- Tells an inductive switch where a moving quilt frame is.
- It stands on the frame's side bar: 30 mm wide, flat on top, with two M4 threads on its centreline, 16 mm apart along the bar.
- The switch is 12 mm in diameter. Its axis is 45 mm above the bar's top, and its face stands 2 mm outside the bar's outer side. It senses steel at up to 4 mm.
- The frame passes at 410 mm/s, and the controller needs the signal for at least 50 ms.
- People load quilts beside it: allow for a 100 N knock at the top.
- Lint, dry air; 400 a year.

An inductive switch gets its full range only on steel, so this is a DC01 angle, laser-cut, folded once and zinc-plated.

Its upright is flush with the bar's outer side. That leaves the 2 mm gap to the switch, half its range, and nothing sticks out to strike it. The upright ends 53 mm above the bar, 2 mm past the switch's upper edge.

Along the travel it is 30 mm long: 30 / 410 = 73 ms of signal, against 50 asked.

Sheet of 3.04 mm takes the knock: 100 N × 50 mm on a section of 30 × 3.04² / 6 = 46 mm³ is 108 MPa, below the steel's yield. The foot has two 4.5 mm holes, far enough from the bend for the screw heads to sit flat.

Square top corners on the upright could cut a hand or tear a quilt as the frame moves, so both are rounded to 5 mm, and all edges are deburred before plating. The rounding starts 48 mm above the bar, so at the switch's axis the flag keeps its 30 mm.

The model, in FreeCAD:

```python
"""Switch flag."""

import math

import FreeCAD as App
import Part
from FreeCAD import Vector

T_LIGHT = 3.04
BEND_R = {T_LIGHT: 4}
CLEAR = {4: 4.5}
SENSOR_Z = 925
FLAG_L = 30
FRAME_TOP = 880
SIDE_W = 30


def folded(x0, x1, top, t, y):
    """Section of a bent sheet at y. The foot runs from x0 to x1 on z = 0, then the sheet rises to top; the metal lies inside the bend."""
    r = BEND_R[t]
    cx, cz = x1 - t - r, t + r

    def at(x, z):
        return Vector(x, y, z)

    def bend(radius):
        k = radius * math.sqrt(0.5)
        return Part.Arc(at(cx, cz - radius), at(cx + k, cz - k), at(cx + radius, cz)).toShape()

    return Part.Face(Part.Wire([
        Part.makeLine(at(x0, 0), at(cx, 0)),
        bend(r + t),
        Part.makeLine(at(x1, cz), at(x1, top)),
        Part.makeLine(at(x1, top), at(x1 - t, top)),
        Part.makeLine(at(x1 - t, top), at(x1 - t, cz)),
        bend(r),
        Part.makeLine(at(cx, t), at(x0, t)),
        Part.makeLine(at(x0, t), at(x0, 0)),
    ]))


top = SENSOR_Z - FRAME_TOP + 8
flag = folded(-10, SIDE_W / 2, top, T_LIGHT, -FLAG_L / 2).extrude(Vector(0, FLAG_L, 0))

for y in (-8, 8):
    flag = flag.cut(Part.makeCylinder(CLEAR[4] / 2, T_LIGHT + 2, Vector(0, y, -1)))

# the top corners pass hands and quilts
corners = [
    e for e in flag.Edges
    if abs(e.CenterOfMass.z - top) < 1e-4 and abs(abs(e.CenterOfMass.y) - FLAG_L / 2) < 1e-4
]
flag = flag.makeFillet(5, corners)

result = flag
Part.show(result)
```
